Battery hold-down for a pool robot. Datum: x from the centre plane of the sealed box, y rearward from midway between the axles, z up from the ground line.

The battery is a stiff block of eighteen cells, 0.85 kg, 120.2 mm wide, from y -83 to -18, top at z 91.3. It already stands in a cradle. The box has four bosses for 2.9 mm screws at (±66.5, -68.5) and (±66.5, -32.5), tops at z 40; its side walls stand at x ±71.4 there, and the cradle's front wall at y -84.6. A pump motor with a bare steel can, 42 mm across, hangs over the battery at y -27, its end at z 95. It must never touch live parts.

Parcel knocks reach 20 g, or 166 N upward from the battery. The space is dry and warm, and a cell may fail. 20,000 a year.

Only 3.7 mm lies between battery and motor, and it has to hold both a strap and an air gap. So the top is 2 mm thick, which leaves 1.7 mm to the can. To insulate as well as hold, it is 65.5 mm long at the top and reaches 2 mm past the battery's rear end, which lies under the can.

The knock puts 166 / 4 = 42 N on each screw. If the load spread evenly over the span, the top would see 166 × 120.6 / 12 = 1,670 N·mm on a section of 65.5 × 2 mm, or 38 MPa. The battery is stiff and pushes mostly beside the legs, so the real figure is lower.

Spread evenly, the same load would bow the top by 166 × 120.6³ / (384 × 2,400 × 43.7) = 7 mm. Pushed beside the legs it bows less, but count on the 1.7 mm closing in a knock. The top then touches the can, and its 2 mm of plastic alone keep the can off the live parts.

PC-ABS V0 carries that, insulates, and doesn't feed a fire. It is injection moulded in a tool that opens and shuts.

The legs lean out by 1° for draft and start 0.2 mm clear of the battery. They end in feet 2.4 mm thick, which reach x 70.7, just inside the box's walls.

The part in CadQuery (millimetres):

```python
"""Pack strap."""

from math import radians, tan
import cadquery as cq

SIDES = (-1, 1)
DRAFT = 1
CLEAR_S = 3.3
CELL_PITCH = 19.6
SERIES = 6
PARALLEL = 3
PACK_Y = -50.5
PACK_Z = 60.6
HOLDER_D = 22.2
PACK_X, PACK_H = (((count - 1) * CELL_PITCH + HOLDER_D) / 2 for count in (SERIES, PARALLEL))  # from the middle to its side and its top
STRAP_T, STRAP_ENDS, PACK_FOOT, PACK_SCREWS = 2, (-83.5, -14), 40, (66.5, 18)


def lean(height, angle=DRAFT):
    return abs(height) * tan(radians(angle))


PACK_FEET = [(side * PACK_SCREWS[0], PACK_Y + s * PACK_SCREWS[1]) for s in SIDES for side in SIDES]


def tapered_bar(half0, z0, half1, z1):
    """A bar along y, half0 to each side at z0 and half1 at z1."""
    return (
        cq.Workplane("XZ")
        .polyline([(-half0, z0), (half0, z0), (half1, z1), (-half1, z1)])
        .close()
        .extrude(100)
    )


def under_strap(depth=0.0):
    """The room under the pack's strap, or a body that lies so far outside it."""
    top, half = PACK_Z + PACK_H + depth, PACK_X + 0.2 + depth
    foot = (half + lean(top - PACK_FOOT + 1), PACK_FOOT - 1)
    return tapered_bar(*foot, half, top).edges("|Y and >Z").fillet(1 + depth)


def between_strap_ends():
    """The strap's ends lean, as the halves of its mould shut on each other there."""
    top = PACK_Z + PACK_H + STRAP_T + 0.5
    y0, y1 = STRAP_ENDS[0] + 2, STRAP_ENDS[1] - 2
    out = lean(top - PACK_FOOT, 3)
    return (
        cq.Workplane("YZ")
        .polyline([(y0 - out, PACK_FOOT), (y1 + out, PACK_FOOT), (y1, top), (y0, top)])
        .close()
        .extrude(80, both=True)
    )


def make_pack_strap():
    """Holds the pack down in its cradle, and lies between the pack's live parts and the pump motor's can."""
    foot = PACK_SCREWS[0] + 4.2
    flange = tapered_bar(foot, PACK_FOOT, foot - lean(2.4, 0.6), PACK_FOOT + 2.4)
    bores = (
        cq.Workplane("XY", origin=(0, 0, PACK_FOOT - 1))
        .pushPoints(PACK_FEET)
        .circle(CLEAR_S / 2)
        .extrude(4)
    )
    return (
        under_strap(STRAP_T)
        .union(flange)
        .intersect(between_strap_ends())
        .cut(under_strap())
        .cut(bores)
    )


result = make_pack_strap()
```
